- Wanted: the pivot of a folding drone arm, 480 a year, for work in spray.
- Datum: mid-height of the hinge, on its axis.
- The moving knuckle turns on two plain bushes of 6 mm bore; their outer flange faces lie at +20 and -20 mm.
- The fixed fork has an upper lug from +20.3 to +26 with a 13 mm hole, and a lower lug from -20 to -26 with a 6 mm hole.
- The knuckle must be pressed on the lower lug with 1,350 N, so that a folded arm stays where it is put. Two nested disc springs, bore 6.2 mm and 1.5 mm high together, give that force under the lower lug.
- The arm turns 135° by hand. In flight a separate sleeve locks it.
- Nothing may stand above the upper lug. It must be possible to tighten the hinge from outside.

To press the knuckle down, the pin needs a shoulder on the upper bush and a pull from below. So its head, 12.98 mm across and 6 mm high, passes through the upper lug, bears at +20 and ends flush at +26. The upper lug carries none of the preload.

A 5.98 mm shank runs in the bushes and into the lower lug. Its M6 thread, complete from the lug's underside to the tip, centres both disc springs and takes a thin M6 lock nut, 6 mm high, from which the tip stands out by 1.5 mm. The thread's run-out, at most 2.5 mm long, lies inside the 6 mm lug, so it meets neither the nut nor the bush.

With an M5 thread the shank would have to end inside the springs. If it ran 0.5 mm past the lug and tapered to 5 mm in the next 0.5 mm, it would not centre the lower spring, which starts about 0.8 mm below the lug: the taper would be 5.4 mm across there, so the spring's 6.2 mm bore could lie 0.4 mm off centre. The face of an M5 nut may be only 6.9 mm across and overlap that bore by 0.35 mm, so the spring would then rest only partly on the nut. The M6 thread still passes the 6 mm hole, and is at least 5.79 mm across, so each spring lies within about 0.2 mm of the centre. The M6 nut's face is at least 8.9 mm across and overlaps the bore by 1.35 mm.

The weakest section is the thread: 1,350 N / 20.1 mm² = 67 MPa, which stainless 303 bears. That steel also turns well and needs no coating in spray.

The pin is turned from bar and parted off. A slot 1.5 mm wide and deep is then milled in the head, for a screwdriver that holds the pin while the nut is tightened.

The model, in CadQuery:

```python
"""Hinge pin. Its head runs through the upper lug, so that the nut presses the knuckle on the lower one."""

import cadquery as cq

LEAD_IN = 0.5
PIN_D = 6
PIN_HEAD_D = 13
PIN_THREAD = 6  # as wide as the shank, so that it centres both springs
PIN_PLAY = 0.02
PIN_SLOT = 1.5
DISC_SPRING = (6.2, 12.5, 1.5)  # two of DIN 2093 A 12.5, nested: their 1,350 N give the hinge 3 N m of friction
RING_D = 52
FORK_Z = (-20, 20.3)

PIN_TOP, PIN_THREAD_END, PIN_NUT_Z = RING_D / 2, -RING_D / 2, -RING_D / 2 - DISC_SPRING[2]  # the thread is complete to the lug's underside, and runs out inside the lug
PIN_TIP = PIN_NUT_Z - 7.5
PIN_PROFILE = [((PIN_THREAD - PIN_PLAY) / 2 - LEAD_IN, PIN_TIP), ((PIN_THREAD - PIN_PLAY) / 2, PIN_TIP + LEAD_IN), ((PIN_THREAD - PIN_PLAY) / 2, PIN_THREAD_END),
               ((PIN_D - PIN_PLAY) / 2, -FORK_Z[0]), ((PIN_HEAD_D - PIN_PLAY) / 2, -FORK_Z[0]), ((PIN_HEAD_D - PIN_PLAY) / 2, PIN_TOP)]

pin = (
    cq.Workplane("XZ")
    .polyline([(0, PIN_TIP), *PIN_PROFILE, (0, PIN_TOP)])
    .close()
    .revolve(360, (0, 0, 0), (0, 1, 0))
    .faces(">Z")
    .workplane(origin=(0, 0, PIN_TOP))
    .rect(PIN_HEAD_D + 1, PIN_SLOT)
    .cutBlind(-PIN_SLOT)
)

result = pin
```
